We need an upright to carry a 20 kg control console behind the deck of an outdoor tracked carrier, 60 a year. Heights are from the ground: its front face meets a deck rail between 562 and 602 mm and a 40 mm square stay centred at 430 mm, two 25 mm square struts rise at 45 degrees from its side faces at 990 mm, and at 1,255 mm on its centre line it carries a 50 mm wide crossbar that slopes 24 degrees down toward the deck. An operator may push on the console with 300 N at 1,500 mm, and two cable conduits are strapped to the upright.

The push bends the post most at the top of the deck rail: 300 N x (1,500 - 602) mm = 269 Nm. A 40 x 40 x 3 square tube in S235 has a section modulus of about 4,660 mm³, so the stress is 58 MPa. The console moves a little over 4 mm, which feels firm to the hand. A square tube is equally stiff fore and aft and sideways, and gives the rail, stay and struts flat faces to weld to.

The foot is sawn square at 400 mm above the ground, 10 mm below the stay, to leave room for the weld. The top is sawn at 24 degrees, so the crossbar lies flat on it and the slope comes from the saw, not from a fixture. That makes 855 mm along the centre line. There are no holes: the conduits are strapped round it. It is painted after welding.

The model, in FreeCAD:

```python
"""Post. It lies along x: x = 0 is its foot, 400 mm above the ground, and +z is the side that faces the deck."""

import math
import FreeCAD as App
import Part
from FreeCAD import Vector

POST = (40, 40, 3)
TUBE = 40
TIE_Z = 430
POST_TOP = 1255
TILT = 24

w, h, wall = POST
length = POST_TOP - TIE_Z + TUBE / 2 + 10


def rounded_bar(width, height, radius):
    bar = Part.makeBox(length + w, width, height, Vector(0, -width / 2, -height / 2))
    return bar.makeFillet(radius, [e for e in bar.Edges if e.Length > length])


bar = rounded_bar(w, h, 2 * wall).cut(rounded_bar(w - 2 * wall, h - 2 * wall, wall))

# Mitre at the top end
run = h * math.tan(math.radians(TILT))
profile = Part.makePolygon([
    Vector(length + run, -w, -h),
    Vector(length + 2 * w, -w, -h),
    Vector(length + 2 * w, -w, h),
    Vector(length - run, -w, h),
    Vector(length + run, -w, -h),
])
waste = Part.Face(profile).extrude(Vector(0, 2 * w, 0))

result = bar.cut(waste)
Part.show(result)
```
